At the foot of a drone's near leg, one piece has to join leg and skid and take in the power tether. Volume: 20 a year.

Datum: the skid's axis under the leg; x along the skid, y towards the drone's middle, z up.
- Leg: vertical 22 mm tube, lower end at z 14.
- Skid: 22 mm tube, held up by two M4 × 16 screws from below at x ±20. Their heads bear inside its top wall.
- Tether: 9.5 mm, vertical at x 0, y 29, in an M16 gland that reaches 25 mm down from its seat. Its nut is 24 mm across flats and sits on top.
- A 2 mm relief cord beside it carries the tether's weight.
- Ground: z −17. Leave at least 35 mm under the gland for the cable's bend.

Loads: 255 N up on the skid at x 165; a 100 N snatch on the tether. Outdoors.

A socket, a saddle and a lug in three directions make this a print in PA12, with no mould to pay for at 20 a year.

The leg is glued in a 22.4 mm socket, 40 mm deep. The saddle is 80 mm long, so a landing on the skid's tip pries over its edge: 255 N × 125 mm / 60 mm = 530 N on the far screw. Threads in nylon would wear, so the screws pull on steel cross dowels in 7.3 mm bores, which press on the nylon with about 7 MPa.

The tether's lug is 4 mm thick, with its underside at z 50. The gland then ends 42 mm above the ground. If the cord ever failed, 100 N at 15 mm from the block would give 13 MPa in the plate alone. Two side ribs, 24 mm deep at the root, stiffen it. The cord's 3.5 mm hole lies close to the block, where its lever is short.

The model, in FreeCAD:

```python
"""Tether block. The near saddle, with a ribbed lug at its top for the tether's gland and its relief cord"""

import FreeCAD as App
import Part
from FreeCAD import Vector

SIDES = (-1, 1)
GLUE_GAP, LEAD_IN = 0.4, 0.5  # on the diameter of a bonded socket, and the chamfer at its mouth
GLAND_THREAD = 16
GLAND_PLAY = 0.3
STRUT_D = 22
LEG_BOTTOM = -319
SKID_Z = -333
SKID_L = 334
SKID_BLOCK = [(40, 7), (40, 18), (22, 54)]
BLOCK_T = 28
SKID_SCREW_X = 20
DOWEL_Z = 20
CROSS_DOWEL = (7, 16)
GLAND_Y, LUG_T, LUG_HALF, LUG_RIB, CORD_AT = 29, 4, 21, (3, 24), (-14.5, 18.5)
GLAND_Z = SKID_BLOCK[-1][1] - LUG_T  # the gland ends 42 above the ground, and the tether turns in 28


def inset(points, by):
    """A convex outline, anticlockwise, moved in."""
    moved = []
    for before, here, after in zip(points[-1:] + points[:-1], points, points[1:] + points[:1]):
        a = Vector(here[0] - before[0], here[1] - before[1], 0).normalize()
        b = Vector(after[0] - here[0], after[1] - here[1], 0).normalize()
        shift = Vector(-a.y - b.y, a.x + b.x, 0) * (by / (1 + a.dot(b)))
        moved.append((here[0] + shift.x, here[1] + shift.y))
    return moved


def skid_block():
    """The saddle at the foot of a leg, about the skid's axis. Two screws draw the skid into it, against cross dowels."""
    top = SKID_BLOCK[-1][1]
    corners = [*SKID_BLOCK, *[(-x, z) for x, z in SKID_BLOCK[::-1]]]
    bevelled = inset(corners, 1)
    levels = [(-BLOCK_T / 2, bevelled), (1 - BLOCK_T / 2, corners), (BLOCK_T / 2 - 1, corners), (BLOCK_T / 2, bevelled)]
    wires = [Part.makePolygon([Vector(x, y, z) for x, z in points + points[:1]]) for y, points in levels]
    block = Part.makeLoft(wires, True, True)

    strut = Part.makeCylinder(STRUT_D / 2, SKID_L, Vector(-SKID_L / 2, 0, 0), Vector(1, 0, 0))
    block = block.cut(strut)

    socket_r, socket_z = (STRUT_D + GLUE_GAP) / 2, LEG_BOTTOM - SKID_Z
    block = block.cut(Part.makeCylinder(socket_r, top - socket_z, Vector(0, 0, socket_z)))
    block = block.cut(Part.makeCone(socket_r, socket_r + 2 * LEAD_IN, 2 * LEAD_IN, Vector(0, 0, top - LEAD_IN)))

    for side in SIDES:
        x = side * SKID_SCREW_X
        dowel = Part.makeCylinder((CROSS_DOWEL[0] + 0.3) / 2, 2 * BLOCK_T, Vector(x, -BLOCK_T, DOWEL_Z), Vector(0, 1, 0))
        screw = Part.makeCylinder(4.5 / 2, DOWEL_Z + CROSS_DOWEL[0] + 1, Vector(x, 0, 0))
        block = block.cut(dowel).cut(screw)
    return block


back, front = BLOCK_T / 2 - 1, GLAND_Y + 14

lug = Part.makeBox(2 * LUG_HALF, front - back, LUG_T, Vector(-LUG_HALF, back, GLAND_Z))
lug = lug.makeFillet(10, [e for e in lug.Edges if e.BoundBox.YMin > front - 0.01 and e.BoundBox.ZLength > LUG_T / 2])

ribs = []
for side in SIDES:
    x = min(side * LUG_HALF, side * (LUG_HALF - LUG_RIB[0]))
    profile = Part.makePolygon([
        Vector(x, back, GLAND_Z - LUG_RIB[1]),
        Vector(x, front - 10, GLAND_Z),
        Vector(x, back, GLAND_Z),
        Vector(x, back, GLAND_Z - LUG_RIB[1]),
    ])
    ribs.append(Part.Face(profile).extrude(Vector(LUG_RIB[0], 0, 0)))

saddle = skid_block().fuse([lug, *ribs]).removeSplitter()
saddle = saddle.cut(Part.makeCylinder((GLAND_THREAD + GLAND_PLAY) / 2, LUG_T, Vector(0, GLAND_Y, GLAND_Z)))
saddle = saddle.cut(Part.makeCylinder(3.5 / 2, LUG_T, Vector(*CORD_AT, GLAND_Z)))

result = saddle
Part.show(result)
```
